The last gear of a servo turns the horn and the angle sensor. Heights from the wheel's underside, mm.

- Driver: glass-filled nylon pinion, 8 teeth, module 0.4, 25°, addendum 1 module, axis 6.0 away at 180° from neutral, z −0.2 to 3.65. Backlash 0.03.
- Housing: 4.1 bearing, z 1.9 to 5.7, in a boss of 5.6 diameter from z 1.6. Free radius 5.15; roof at z 4.4.
- Two housing ribs, underside z 3.6, have stop faces at ±114° from neutral. Stop between 90° and 110° each way.
- Sensor shaft from below: diameter 1.2, 0.9 across its flat, which faces neutral and is full from z 1.1; tip z 3.0. It must follow without play and take the push when a horn is fitted. Another gear runs free on this shaft, up to z −0.05, and must not be clamped.
- Horn: 15-tooth, 4 mm servo spline, 2 mm tapping screw; room to z 9.
- Stall 0.196 N m, with 20 N sideways at the spline's top.
- 500,000 a year.

Wheel, shaft, spline and stop are one acetal moulding: it slides well in a plain bearing and is unlike the nylon pinion.

- The 6.0 centres give 2 × 6 / 0.4 − 8 = 22 teeth. They are 3.5 wide for 0.196 / 0.0044 = 45 N.
- A groove round the 4.0 journal lets the bearing boss in to the middle of the teeth. Mean pressure is up to (49 + 20) / (4 × 3.8) = 4.5 MPa.
- A lug 30° wide meets the ribs at ±99°. It bears on 0.7 x 1.9 mm, about 38 MPa at stall.
- The flatted bore is 0.02 under the shaft, and two crush ribs keep flat on flat if it moulds large. Its floor rests on the shaft's tip and passes on the horn's push.
- The spline is 3.95 across and 2 long, with a 1.6 screw hole. Its 3.5 root sees about 24 MPa in torsion at stall.

The model, in CadQuery:

```python
"""Output gear, with the wheel's underside on z = 0. Constants named Z_ are heights from the servo's bottom, where that underside lies at 18.7."""

import math
import cadquery as cq

Z_TOWER = 23.8
EDGE_R = 0.15
COLLAR_H = 0.6
LEAD_IN = 0.3
CLEAR = 0.2
STAGES = [(0.2, 9, 48, 0.6), (0.3, 8, 32, 0.8), (0.3, 9, 31, 1.6), (0.4, 8, 22, 3.5)]
TOOTH_FORMS = [(20, 1.4, 0.6, 1.85), (25, 1.3, 0.65, 1.95), (25, 1.32, 0.65, 1.95), (25, 1, 0.8, 1.55)]
TIP_CLEARANCE = 0.25
BACKLASH = (0.04, 0.04, 0.03, 0.03)  # with the bearings' play it leaves the output under 3 degrees of lost motion
Z_WHEELS = [14.9, 15.8, 16.9, 18.7]  # underside of each stage's wheel
END_PLAY = 0.05
BORE_LEAD_ANGLE = 25
GATES, GATE_R, DIMPLE_D, DIMPLE_DEPTH = (4, 3, 4, 3), 1.7, 1.1, 0.15
Z_OUTPUT_THRUST = 20.3
JOURNAL_D = 4
GROOVE_D = 6
GROOVE_DRAFT = 2
SPLINE_TEETH, SPLINE_D, SPLINE_ROOT_D, Z_SPLINE_TOP = 15, 3.95, 3.5, 26.5
HORN_HOLE, HORN_HOLE_DEPTH = 1.6, 4  # for a 2 mm tapping screw
LUG_ANGLE = 30
LUG_R = 4.9
LUG_H = 0.8
KEY_PRESS, KEY_RIB_R, KEY_RIB_ANGLE, KEY_BITE = 0.02, 0.15, 135, 0.05
POT_SHAFT_D = 1.2
POT_FLAT = 0.9
Z_POT_FLAT = 19.5
Z_POT_SHAFT_TOP = 21.7


def polar(radius, angle):
    return radius * math.cos(math.radians(angle)), radius * math.sin(math.radians(angle))


def level(z):
    return cq.Workplane("XY", origin=(0, 0, z))


def sector(radii, start, sweep):
    """A piece of a ring about the origin."""
    inner, outer = radii
    middle, end = start + sweep / 2, start + sweep
    return (
        level(0)
        .moveTo(*polar(inner, start))
        .threePointArc(polar(inner, middle), polar(inner, end))
        .lineTo(*polar(outer, end))
        .threePointArc(polar(outer, middle), polar(outer, start))
        .close()
    )


def involute_teeth(module, teeth, pressure_angle, addendum, dedendum, thickness, phase=0):
    """Spur gear outline as a round-nosed rack generates it; the tooth's sizes are in modules, and a tooth points along phase."""
    alpha, pitch_r, half_gap = math.radians(pressure_angle), teeth / 2, (math.pi - thickness) / 2
    sin, cos, flank_normal = math.sin(alpha), math.cos(alpha), math.pi / 2 - alpha
    nose_r = (half_gap * cos - dedendum * sin) / (1 - sin)

    def generated(across, depth, normal):
        """Radius, and angle from the tooth's middle, at which this point of the rack cuts."""
        along = depth * math.tan(normal)
        angle = math.pi / teeth - math.atan2(along, pitch_r - depth) + (along - across) / pitch_r
        return module * math.hypot(along, pitch_r - depth), math.degrees(angle)

    foot = dedendum - nose_r * (1 - sin)
    tip = (pitch_r * sin - math.sqrt((pitch_r + addendum) ** 2 - (pitch_r * cos) ** 2)) * sin
    depths = [foot + (tip - foot) * (k / 5) ** 0.7 for k in range(6)]
    flank = [generated(half_gap - depth * sin / cos, depth, flank_normal) for depth in depths]
    normals = [flank_normal * (k / 4) ** 0.7 for k in range(4)]
    root = [generated(nose_r * math.sin(n), dedendum - nose_r * (1 - math.cos(n)), n) for n in normals] + flank[:1]
    step = 360 / teeth
    outline = level(0).moveTo(*polar(flank[0][0], phase - flank[0][1]))
    for k in range(teeth):
        a = phase + k * step
        rising = [polar(r, a - half) for r, half in flank]
        falling = [polar(r, a + half) for r, half in reversed(flank)]
        gap = [polar(r, a + half) for r, half in reversed(root)] + [polar(r, a + step - half) for r, half in root[1:]]
        outline = (
            outline.spline(rising[1:], includeCurrent=True)
            .threePointArc(polar(flank[-1][0], a), falling[0])
            .spline(falling[1:], includeCurrent=True)
            .spline(gap[1:], includeCurrent=True)
        )
    return outline.close()


def wheel_outline(stage):
    """Turned so that a gap faces the pinion's tooth."""
    module, _, teeth, _ = STAGES[stage]
    pressure_angle, pinion_addendum, addendum, pinion_thickness = TOOTH_FORMS[stage]
    thickness = math.pi - pinion_thickness - BACKLASH[stage] / module
    return involute_teeth(module, teeth, pressure_angle, addendum, pinion_addendum + TIP_CLEARANCE, thickness, 0 if teeth % 2 else 180 / teeth)


def lead_in(diameter, z=0, size=LEAD_IN, down=False, angle=45):
    """The cone that chamfers a bore's mouth at height z; down: the bore runs downward from there."""
    flare = size * math.tan(math.radians(angle))
    wide, narrow = diameter / 2 + flare, diameter / 2 - flare / 2
    return cq.Solid.makeCone(wide, narrow, 1.5 * size, cq.Vector(0, 0, z), cq.Vector(0, 0, -1 if down else 1))


def chamfered_blank(radius, height, size):
    """A round envelope on z = 0 whose upper edge takes size off teeth of that radius."""
    return cq.Solid.makeCone(radius - size + height, radius - size, height)


def gate_dimples(stage):
    return (
        level(0)
        .polarArray(GATE_R, 180 / GATES[stage], 360, GATES[stage])
        .circle(DIMPLE_D / 2)
        .extrude(DIMPLE_DEPTH, taper=45)
    )


def flatted_shaft(diameter, across, flat_from, length):
    """Round from z = 0; above flat_from a ramp leads on to the flat."""
    flat_x = across - diameter / 2
    flat = (
        cq.Workplane("XZ")
        .polyline([
            (flat_x, flat_from + LEAD_IN),
            (flat_x + diameter, flat_from + LEAD_IN - diameter),
            (flat_x + diameter, length),
            (flat_x, length),
        ])
        .close()
        .extrude(diameter, both=True)
    )
    return level(0).circle(diameter / 2).extrude(length).cut(flat)


def serration(teeth, root_d, tip_d):
    """The corners of a ring of straight-sided teeth."""
    tooth = ((root_d, -0.4), (tip_d, -0.12), (tip_d, 0.12), (root_d, 0.4))  # diameter, part of a pitch
    return [polar(d / 2, (k + part) * 360 / teeth) for k in range(teeth) for d, part in tooth]


width, web, bore_depth = STAGES[3][3], Z_OUTPUT_THRUST - END_PLAY - Z_WHEELS[3], Z_POT_SHAFT_TOP - Z_WHEELS[3]
journal_top, top = Z_TOWER + COLLAR_H + 2 * END_PLAY - Z_WHEELS[3], Z_SPLINE_TOP - Z_WHEELS[3]

# 15-tooth, 4 mm servo spline
spline = (
    level(journal_top)
    .polyline(serration(SPLINE_TEETH, SPLINE_ROOT_D, SPLINE_D))
    .close()
    .extrude(top - journal_top)
    .intersect(cq.Workplane(obj=chamfered_blank(SPLINE_D / 2, top, LEAD_IN)))
)
gear = wheel_outline(3).extrude(width)
# The stop lug fills tooth gaps that never mesh, and stands above the upper face
gear = gear.union(sector((JOURNAL_D / 2, LUG_R), -LUG_ANGLE / 2, LUG_ANGLE).extrude(width + LUG_H))
groove = (
    level(web)
    .circle(GROOVE_D / 2 - (width - web) * math.tan(math.radians(GROOVE_DRAFT)))
    .extrude(width + LUG_H - web, taper=-GROOVE_DRAFT)
)
gear = (
    gear.cut(groove)
    .union(level(0).circle(JOURNAL_D / 2).extrude(journal_top))
    .union(spline)
    .edges("%CIRCLE")
    .edges(cq.selectors.BoxSelector((-1, -1, web - 0.01), (1, 1, web + 0.01)))
    .fillet(EDGE_R)
)
# The bore's floor seats on the shaft's tip, so that a push on the horn never clamps the free gear below
gear = gear.cut(flatted_shaft(POT_SHAFT_D - KEY_PRESS, POT_FLAT - KEY_PRESS, Z_POT_FLAT + CLEAR - Z_WHEELS[3], bore_depth))
key_ribs = (
    level(0)
    .pushPoints([polar(POT_SHAFT_D / 2 - KEY_BITE + KEY_RIB_R, side * KEY_RIB_ANGLE) for side in (-1, 1)])
    .circle(KEY_RIB_R)
    .extrude(bore_depth)
)
gear = (
    gear.union(key_ribs)
    .cut(cq.Workplane(obj=lead_in(POT_SHAFT_D - KEY_PRESS, angle=BORE_LEAD_ANGLE)))
    .cut(gate_dimples(3))
    .cut(level(top).circle(HORN_HOLE / 2).extrude(-HORN_HOLE_DEPTH))
    .cut(cq.Workplane(obj=lead_in(HORN_HOLE, top, down=True)))
)

result = gear
```
